Two joints of a small arm carry their motors on the back of a flat link, in air full of sugar dust and mist. Each motor needs a cover.

Datum is the joint's axis on the link's rear face. The link is 52 mm wide and ends 26 mm beyond the axis, with corners of 5 mm radius. The gearbox is 42 mm across and 50 long; behind it the motor, 42 mm square, ends at 112. Its rear face has two M3 threads, 6 mm deep, at (-15.5, -15.5) and (15.5, 15.5). A sensor with an 8 mm nut sits 18.5 mm off the axis both ways, and its 3 mm lead runs back along the motor's corner. A 6 mm cable enters from behind, through a grommet for a 12 mm hole.

The next joint is 120 mm away, the chamber's wall 216 mm behind the link. One of the screws also holds a cable clip, which pulls with about 5 N. The motor's case gets warm, up to 70 °C. We need 400 a year.

At 400 a year a mould for a box this deep would hardly pay, so the cover is printed, in ABS, which bears the 70 °C of the motor's case.

It is a square box, 52 mm outside to match the link, with 2 mm walls. That leaves 3 mm along each side of the motor for the sensor's nut and lead. It ends 124 mm behind the link, which leaves 10 mm behind the motor. The 6 mm cable can't bend in that, so its sheath ends just inside the grommet and only its cores turn there. The open end stops 1 mm short of the link, so the cover itself is 123 mm long.

Two bosses of 9 mm diameter reach from the closed end to the motor's rear face. The screws therefore press on solid columns, not on a thin wall, and a pull of 5 N on the clip goes straight into the motor. A cover that reached the link would have to touch link and motor at once, which no print does for certain; and from 20 to 70 °C ABS grows 0.5 mm over the 112 mm between them, the steel motor less than 0.1 mm. The 1 mm at the open end takes up that growth and leaves 0.5 mm for the print's own error, so the bosses bear first. A 2 mm cord of soft sponge rubber, glued to the rim, closes the gap. The 12 mm hole for the grommet is in the middle. The grommet's own bore is 6 mm, to close round the cable: one of 8 mm would leave 1 mm all round it for sugar and mist. The cover prints standing on its closed end, so walls and bosses rise without support.

The part in CadQuery (millimetres):

```python
"""Motor cover."""

import cadquery as cq

CLEAR = {3: 3.4, 4: 4.5, 5: 5.5, 6: 6.6}  # ISO 273
SMALL_GROMMET = (12, 6, 16)  # hole, bore, flange; the bore closes round the 6 mm cable
FORE_W = 52
FORE_R = 5
GEAR_L = 50
BRAKE_L = 28
MOTOR_REAR_SCREWS = [(-15.5, -15.5), (15.5, 15.5)]
JOINT_MOTOR_L = 34 + BRAKE_L
COVER_L, COVER_WALL = GEAR_L + JOINT_MOTOR_L + 12, 2  # the length counts from the link
RIM_GAP = 1  # between link and open end, closed by a 2 mm cord of sponge rubber


motor_end = -GEAR_L - JOINT_MOTOR_L
cover = (
    cq.Workplane("XY", origin=(0, 0, -RIM_GAP))
    .rect(FORE_W, FORE_W)
    .extrude(RIM_GAP - COVER_L)
    .edges("|Z")
    .fillet(FORE_R)
    .faces("<Z")
    .chamfer(1.5)
)
cavity = (
    cq.Workplane("XY")
    .rect(FORE_W - 2 * COVER_WALL, FORE_W - 2 * COVER_WALL)
    .extrude(COVER_WALL - COVER_L)
    .edges("|Z")
    .fillet(FORE_R - COVER_WALL)
)
bosses = (  # bosses that bear on the motor
    cq.Workplane("XY", origin=(0, 0, motor_end))
    .pushPoints(MOTOR_REAR_SCREWS)
    .circle(4.5)
    .extrude(-COVER_L - motor_end + 1)
)
cover = (
    cover.cut(cavity)
    .union(bosses)
    .copyWorkplane(cq.Workplane("XY", origin=(0, 0, motor_end)))
    .pushPoints(MOTOR_REAR_SCREWS)
    .hole(CLEAR[3])
    .copyWorkplane(cq.Workplane("XY", origin=(0, 0, motor_end)))
    .pushPoints([(0, 0)])
    .hole(SMALL_GROMMET[0])
)

result = cover
```
